Each finger of a prosthetic hand is closed by a bronze nut with an M4 x 0.7 thread, 8 mm long, and this piece drives it from a gearmotor. Taking the motor's face as zero, the motor's 1.45 mm wide tang ends at 0.3 mm in a recess 2 mm deep and 5 mm across; a thrust bearing of 6 mm bore fills 0 to 4.5 mm, a 4 mm bronze washer lies from 5.6 to 6.6 mm, the nut's middle travels from 12.3 to 25.1 mm, and a cross pin passes at 28.7 mm. The motor brings 62 mN m, a push on the finger sends up to 1.05 kN back toward the motor, the finger must hold with the power off, and 800 are needed a year.

The motor's gearhead can't take 1.05 kN, so the thrust has to leave the screw before it gets there. A 9.6 mm collar, 1 mm thick, bears on the thrust bearing, and its other face runs on the bronze washer when the nut pulls. The motor end is only a slotted stub: a 1.5 mm slot takes the tang with a little play, so the motor passes on torque and nothing else.

Everything is round about one axis, so the piece is turned from 303 stainless and then slotted. A single-start M4 thread has a lead angle of under 4° and locks by itself while friction stays above about 0.05. It ends at 25.6 mm, which still leaves about 4.5 mm in the nut when the finger is closed.

The weakest section is the 3 mm relief behind the thread: 1,050 N over 7.1 mm² is about 150 MPa. A plain 2.8 mm point leads the screw into the nut and ends 0.9 mm before the cross pin.

The part in CadQuery (millimetres):

```python
"""Lead screw."""

import cadquery as cq

THRUST_BORE = 6
THRUST_L = 4.5
MOTOR_D = 12
TANG_SLOT = 1.5
TANG_FLOOR = 0.5
TANG_END = -1.7
SCREW_COLLAR = (9.6, 1)
JOURNAL_D = 4
JOURNAL_PLAY = 0.03


def lead_screw_profile():
    """From the motor's face: slotted stub, bearing seat, collar, journal, relief, M4 thread and dog point."""
    r, seat, collar, front = (JOURNAL_D - JOURNAL_PLAY) / 2, (THRUST_BORE - JOURNAL_PLAY) / 2, SCREW_COLLAR[0] / 2, THRUST_L + SCREW_COLLAR[1]
    return [(0, TANG_END), (r - 0.3, TANG_END), (r, TANG_END + 0.3), (r, 1), (seat, 1), (seat, THRUST_L), (collar, THRUST_L), (collar, front), (r, front),
            (r, 7), (1.5, 7), (1.5, 8.5), (2, 8.5), (2, 25.6), (1.4, 26.2), (1.4, 27.8), (0, 27.8)]


tang_slot = cq.Workplane("XY", origin=(0, 0, TANG_FLOOR)).rect(MOTOR_D, TANG_SLOT).extrude(-MOTOR_D)

screw = (
    cq.Workplane("XZ")
    .polyline(lead_screw_profile())
    .close()
    .revolve(360, (0, 0, 0), (0, 1, 0))
    .cut(tang_slot)
)

result = screw
```
